The main plate is the spine of an eight-rotor camera drone. From the aircraft's centre, nose at −y, it carries four arms at 40.5° to x on M4 bolts at (±34.2, ±29.2) and (±59.3, ±50.7), M4 camera-rail screws at (±25, ±27), and 4 mm arm pins, pushed in from above, at (±47.3, −29.3), (±47.7, −51.9), (±44.3, 26.7) and (±43.9, 48.7); M3 screws enter at (±43, 0) and (0, 87), M3 pillars hang at (±22, ±56) and (±22, ±114), M2 transmitter screws pass at (±17.5, −61) and (±17.5, −96), an M2.5 at (0, −80), and 6.35 mm antenna fittings at (±37, −66). Leads pass at (±41, ±13.5), (0, −56) and (0, 35), each arm lifts 73 N at 242 mm, the underside is later out of reach, and fifty are needed yearly.

The arms need one flat seat, so I rout the plate from 3 mm G10 laminate, which is strong and does not conduct near the leads.

Nobody can hold a nut underneath later. The twelve M4 places therefore get 6.4 mm holes for pressed-in nuts, and the three M3 places get 4.25 mm holes. The nuts sit on the underside, so the screws pull them against the plate.

The arm pins need a stop. Their 4.1 mm seats are 2 mm deep and leave a 1 mm floor, except at the middle, where the tip of the countersink's cone makes a dimple 0.7 mm wide and leaves 0.65 mm. The pins rest on the flat round it.

Four lobes follow the arms out to 86.5 mm from the centre, 8.5 mm beyond the outer bolts, so that each outer nut bears fully on laminate. Between them the waist narrows. Windows of 16 × 15 mm pass leads from the upper speed controllers, and a 28 × 8 mm slot passes the GPS lead. Four narrow slots serve as vents. There is also a small tapered opening at the nose.

The part in build123d (millimetres):

```python
"""Main plate."""

import math
from build123d import *

PLATE_T = 3
CLEAR = {2: 2.4, 2.5: 2.9, 3: 3.4, 4: 4.5}
PRESS_NUT = {3: (4.25, 5.6, 1.5), 4: (6.4, 8.7, 2)}
LEAD_IN = 0.3
ARM_ANGLE = 40.5
INNER_BOLT_R, OUTER_BOLT_R = 45, 78
FRONT_DOWELS, REAR_DOWELS = [(55, -8.5), (70, 8.5)], [(51, -8.5), (65, 8.5)]
DOWEL_SLIP = 4.1
DOWEL_SEAT = 2
STANDOFF_X = 22
STANDOFF_YS = (56, 114)
SMA_AT = (37, -66)
SMA_HOLE = 6.5
VIDEO_Y = -78.5
CRADLE_PATTERN = 35
DTAP_Y = -80
VENT_X, VENT_Y, VENT_SIZE = 13.5, (-78.5, 83), (21, 4.5)
HOLDER_X = 43
TAIL_SCREW_Y = 87
TAIL_WALL_Y = 119
RAIL_IN = 20.5
RAIL_W = 9
RAIL_SCREW_Y = 27
RAIL_X = RAIL_IN + RAIL_W / 2
CORNERS = {"front left": (-1, -1), "front right": (1, -1), "rear right": (1, 1), "rear left": (-1, 1)}
NOSE = [(26.3, -121, 4.5), (28.5, -73, 5), (44, -73, 7), (44, -56.5, 2.5)]
TAIL = [(29.5, 56, 10), (26, TAIL_WALL_Y, 4.5)]
LOBE = [(60.3, 62.6, 7), (71.3, 49.7, 7)]
FRONT_LOBE = [(x, -y, r) for x, y, r in LOBE]
MAIN_OUTLINE = [(0, -108, 42), *NOSE, (53, -56.5, 3), *FRONT_LOBE, (55, -31, 30), (51.5, 0, 120), (55, 31, 30), *LOBE[::-1], (52.5, 56, 3), *TAIL]
NOSE_WINDOW = [(6.5, -106, 2), (2.2, -94, 1.8)]
DTAP_WINDOW = ((0, -56), (13, 12))
LEAD_WINDOW, GPS_SLOT = ((41, 13.5), (16, 15)), ((0, 35), (28, 8))
QUARTERS = list(CORNERS.values())


def sin(degrees):
    return math.sin(math.radians(degrees))


def cos(degrees):
    return math.cos(math.radians(degrees))


def on_arm(r, v=0):
    """The plan position of a point on the rear right arm."""
    return r * cos(ARM_ANGLE) - v * sin(ARM_ANGLE), r * sin(ARM_ANGLE) + v * cos(ARM_ANGLE)


def four(x, y, about=(0, 0)):
    return [(about[0] + sx * x, about[1] + sy * y) for sx, sy in QUARTERS]


def two(x, y):
    return [(x, y), (-x, y)]


def both_halves(half):
    return half + [(-x, y, r) for x, y, r in reversed(half) if x]


def outline(corners):
    """A sketch through corners (x, y, radius), each rounded by its own radius."""
    with BuildSketch(mode=Mode.PRIVATE) as sketch:
        with BuildLine():
            FilletPolyline(*[c[:2] for c in corners], radius=[c[2] for c in corners], close=True)
        make_face()
    face = sketch.face()
    return face if face.normal_at().Z > 0 else -face


INNER_BOLTS, OUTER_BOLTS = four(*on_arm(INNER_BOLT_R)), four(*on_arm(OUTER_BOLT_R))
RAIL_SCREWS = four(RAIL_X, RAIL_SCREW_Y)
DOWELS = [(sx * on_arm(*p)[0], sy * on_arm(*p)[1]) for sx, sy in QUARTERS for p in (FRONT_DOWELS if sy < 0 else REAR_DOWELS)]
STANDOFFS = [p for y in STANDOFF_YS for p in four(STANDOFF_X, y)]
HOLDER_SCREWS = two(HOLDER_X, 0)
CRADLE_SCREWS = four(CRADLE_PATTERN / 2, CRADLE_PATTERN / 2, (0, VIDEO_Y))

with BuildPart() as part:
    extrude(outline(both_halves(MAIN_OUTLINE)), PLATE_T)
    extrude(outline(both_halves(NOSE_WINDOW)), PLATE_T, mode=Mode.SUBTRACT)
    with BuildSketch():
        with Locations(*[p for y in VENT_Y for p in two(VENT_X, y)]):
            SlotOverall(*VENT_SIZE, rotation=90)
        with Locations(DTAP_WINDOW[0]):
            RectangleRounded(*DTAP_WINDOW[1], 3)
        with Locations(*four(*LEAD_WINDOW[0])):
            RectangleRounded(*LEAD_WINDOW[1], 4)
        with Locations(GPS_SLOT[0]):
            SlotOverall(*GPS_SLOT[1], rotation=90)
    extrude(amount=PLATE_T, mode=Mode.SUBTRACT)
    with Locations(*INNER_BOLTS, *OUTER_BOLTS, *RAIL_SCREWS):
        Hole(PRESS_NUT[4][0] / 2)
    with Locations(*HOLDER_SCREWS, (0, TAIL_SCREW_Y)):
        Hole(PRESS_NUT[3][0] / 2)
    with Locations(*[(x, y, PLATE_T) for x, y in DOWELS]):
        CounterSinkHole(DOWEL_SLIP / 2, DOWEL_SLIP / 2 + LEAD_IN, DOWEL_SEAT, counter_sink_angle=90)
    with Locations(*STANDOFFS):
        Hole(CLEAR[3] / 2)
    with Locations(*CRADLE_SCREWS):
        Hole(CLEAR[2] / 2)
    with Locations((0, DTAP_Y)):
        Hole(CLEAR[2.5] / 2)
    with Locations(*two(*SMA_AT)):
        Hole(SMA_HOLE / 2)

result = part.part
```
